- Takes a gearmotor's torque to the output gear of a servo and is swung in and out of mesh.
- Datum: the motor's face; distances run along its shaft.
- Shaft: 5.98 mm, 22 mm long; from 12 mm to the end it has a flat, 5.5 mm across.
- Gear: 106 teeth, module 0.5, 25° pressure angle, 8 mm face from 7.5 to 15.5 mm, centres 32.75 mm apart; the ratio is 4.24:1.
- The motor's carrier fills the first 6 mm. The pinion, already on its shaft, must pass its 16 mm hole.
- Torque: 1.24 N m both ways, at 26 rpm; 189 N at the teeth.
- Tips can strike the gear's tips on engaging. Greased.
- One per servo, 800 servos a year.

The ratio sets 25 teeth, 13.5 mm over the tips, which pass the carrier's hole. The face is 9 mm, half a millimetre wider than the gear on each side.

Impact at the tips rules out a brittle case. I hob the teeth in 42CrMo4 bar tempered to 36 HRC and blacken them.

The bore follows the shaft. Its first 5 mm is round and centres the pinion. The remaining 10 mm has a broached flat that drives it, and the end of the flat stops it at the right depth. A 6 mm hub beyond the teeth takes an M3 set screw on to the flat. The hub is 11 mm across, just under the 11.25 mm root circle, so the hob runs out over it. The 3 mm screw then ends flush and cannot catch anything.

CAD program (CadQuery, mm):

```python
"""Pinion. z = 0 is where the teeth meet the hub, 16 mm from the motor's face, and z runs toward the motor."""

import math
import cadquery as cq

M3 = 3
LEAD_IN = 0.4
MODULE = 0.5
PINION_TEETH = 25
BACKLASH = 0.04
PRESSURE_ANGLE = 25
PINION_SEAT_L = 5
PINION_Z = 13
PINION_FACE = 9
PINION_HUB_D = 11
PINION_HUB_L = 6
PINION_SCREW_Z = PINION_Z - PINION_HUB_L / 2


def polar(centre, radius, angle):
    return (centre[0] + radius * math.cos(math.radians(angle)), centre[1] + radius * math.sin(math.radians(angle)))


MOTOR_SHAFT_D = 6
MOTOR_FLAT = 2.5


def tip_d(teeth):
    return MODULE * (teeth + 2)


def involute_teeth(teeth):
    """The outline of a spur wheel, with a tooth on +x."""
    pressure, pitch = math.radians(PRESSURE_ANGLE), MODULE * teeth / 2
    base, tip = pitch * math.cos(pressure), tip_d(teeth) / 2
    root = tip - 2.25 * MODULE
    thickness = MODULE * math.pi / 2 - BACKLASH

    def half_angle(r):
        roll = math.acos(min(base / r, 1))
        return math.degrees(thickness / (2 * pitch) + math.tan(pressure) - pressure - math.tan(roll) + roll)

    foot = max(base, root)
    radii = [foot + (tip - foot) * f for f in (0, 0.15, 0.4, 0.7, 1)]
    step = 360 / teeth
    wheel = cq.Workplane("XY").moveTo(*polar((0, 0), root, -half_angle(foot)))
    for i in range(teeth):
        angle = i * step
        rising = [polar((0, 0), r, angle - half_angle(r)) for r in radii]
        falling = [polar((0, 0), r, angle + half_angle(r)) for r in reversed(radii)]
        wheel = (
            wheel.lineTo(*rising[0])
            .spline(rising[1:], includeCurrent=True)
            .threePointArc(polar((0, 0), tip, angle), falling[0])
            .spline(falling[1:], includeCurrent=True)
            .lineTo(*polar((0, 0), root, angle + half_angle(foot)))
            .threePointArc(
                polar((0, 0), root, angle + step / 2),
                polar((0, 0), root, angle + step - half_angle(foot)),
            )
        )
    return wheel.close()


hub = (
    cq.Workplane("XY", origin=(0, 0, -PINION_HUB_L))
    .circle(PINION_HUB_D / 2)
    .extrude(PINION_HUB_L)
    .faces("<Z")
    .edges()
    .chamfer(LEAD_IN)
)

# the flat of the bore
flat = cq.Workplane("XY", origin=(MOTOR_FLAT, 0, -PINION_HUB_L)).box(
    1, MOTOR_SHAFT_D, PINION_HUB_L + PINION_FACE - PINION_SEAT_L, centered=(False, True, False)
)

screw = (
    cq.Workplane("YZ", origin=(0, 0, PINION_SCREW_Z - PINION_Z))
    .circle(M3 / 2)
    .extrude(PINION_HUB_D)
)

pinion = (
    involute_teeth(PINION_TEETH)
    .extrude(PINION_FACE)
    .union(hub)
    .faces(">Z")
    .workplane(origin=(0, 0, 0))
    .hole(MOTOR_SHAFT_D)
    .faces(">Z")
    .edges(cq.selectors.RadiusNthSelector(0))
    .chamfer(LEAD_IN)
    .union(flat)
    .cut(screw)
)

result = pinion
```
